This part closes the lower end of a gripper's air cylinder and stops the piston. Zero is its outer face, 0.2 inside the body's mounting face; an adapter plate lies flat against the latter. The cylinder mouth is 46 mm, and the body's seat is at 2.6, with M3 threads on the four diagonals at radius 26. Keep clear of the 5.5 mm screw holes at 0, 90, 180 and 270°, the 7 mm port seats at 250 and 290° and the 4 mm pins at 157.5 and 337.5°, all at radius 28.

The piston lands at height 4.6 on a 16 mm boss, with a screw head 9.5 wide and 2.75 high hanging below it. Air enters through the mouth's wall from 6.3 upward. Seal with a 43 x 1.5 O-ring against 8 bar. 400 a year.

At 8 bar the 46 mm mouth pushes out with 1,330 N, about 330 N on each M3 screw. A 2.6 flange in 7075-T6 carries that, turned from bar and then milled to its outline and anodised.

A full disc wide enough for the screws would cover the holes at radius 28. The flange is therefore 47 across, with four ears 8.4 wide on the diagonals. Countersinks keep the heads off the adapter.

The spigot is 45.9 in diameter and ends at 6.2, just below the air inlet. Its groove has a 43.6 root, which squeezes the 1.5 cord to 1.2. The ears seat on metal, so the O-ring doesn't set the height. Inside, an 18 mm step at 4.6 is the piston's stop, and an 11 mm well clears the screw head by 0.35 and leaves a 1.5 floor.

The model, in CadQuery:

```python
"""Bottom cover."""

from math import hypot
import cadquery as cq

EDGE = 0.3
JAW_ANGLES = (45, 135, 225, 315)
PISTON_Z = 4.8
PISTON_BOSS_D = 16
MOUTH_D = 46
BASE_D = 47
BASE_Z = 0.2
BASE_T = 2.6
BASE_H = 6.2
BASE_SCREW_R = 26
EAR_W = 8.4
EAR_FILLET = 2.7
SPIGOT_D = MOUTH_D - 0.1
BASE_GROOVE = (43.6, 2, 4.4)
STOP_D = PISTON_BOSS_D + 2
WELL_D = 11
WELL_FLOOR = 1.5
BASE_SINK_D = 6.9
M3_CLEAR = 3.4


def grooved(r, groove):
    """The corners of a ring's groove in a diameter, from below."""
    d, width, z = groove
    return [(r, z - width / 2), (d / 2, z - width / 2), (d / 2, z + width / 2), (r, z + width / 2)]


def eared_plate(thickness):
    """The bottom cover's plate: a disc with an ear for each screw."""
    plate = cq.Workplane("XY").circle(BASE_D / 2).extrude(thickness)
    for angle in JAW_ANGLES[:2]:
        plate = plate.union(cq.Workplane("XY").slot2D(2 * BASE_SCREW_R + EAR_W, EAR_W, angle).extrude(thickness))
    return (
        plate.edges("|Z")
        .filter(lambda e: abs(hypot(e.Center().x, e.Center().y) - BASE_D / 2) < 0.01 and abs(e.Center().y) > 1)
        .fillet(EAR_FILLET)
    )


spigot, stop = SPIGOT_D / 2, PISTON_Z - BASE_Z
cover = eared_plate(BASE_T)

# Spigot with the seal's groove; a step in it is the piston's lower stop, round a well for the screw's head
cover = cover.union(
    cq.Workplane("XZ")
    .polyline([(0, BASE_T), (spigot, BASE_T), *grooved(spigot, BASE_GROOVE), (spigot, BASE_H - EDGE), (spigot - EDGE, BASE_H), (0, BASE_H)])
    .close()
    .revolve(360, (0, 0, 0), (0, 1, 0))
)
cover = cover.cut(cq.Workplane("XY", origin=(0, 0, stop)).circle(STOP_D / 2).extrude(BASE_H - stop))
cover = cover.cut(cq.Workplane("XY", origin=(0, 0, WELL_FLOOR)).circle(WELL_D / 2).extrude(stop - WELL_FLOOR))

cover = (
    cover.faces("<Z")
    .workplane(origin=(0, 0, 0))
    .polarArray(BASE_SCREW_R, JAW_ANGLES[0], 360, len(JAW_ANGLES))
    .cskHole(M3_CLEAR, BASE_SINK_D, 90)
)

result = cover
```
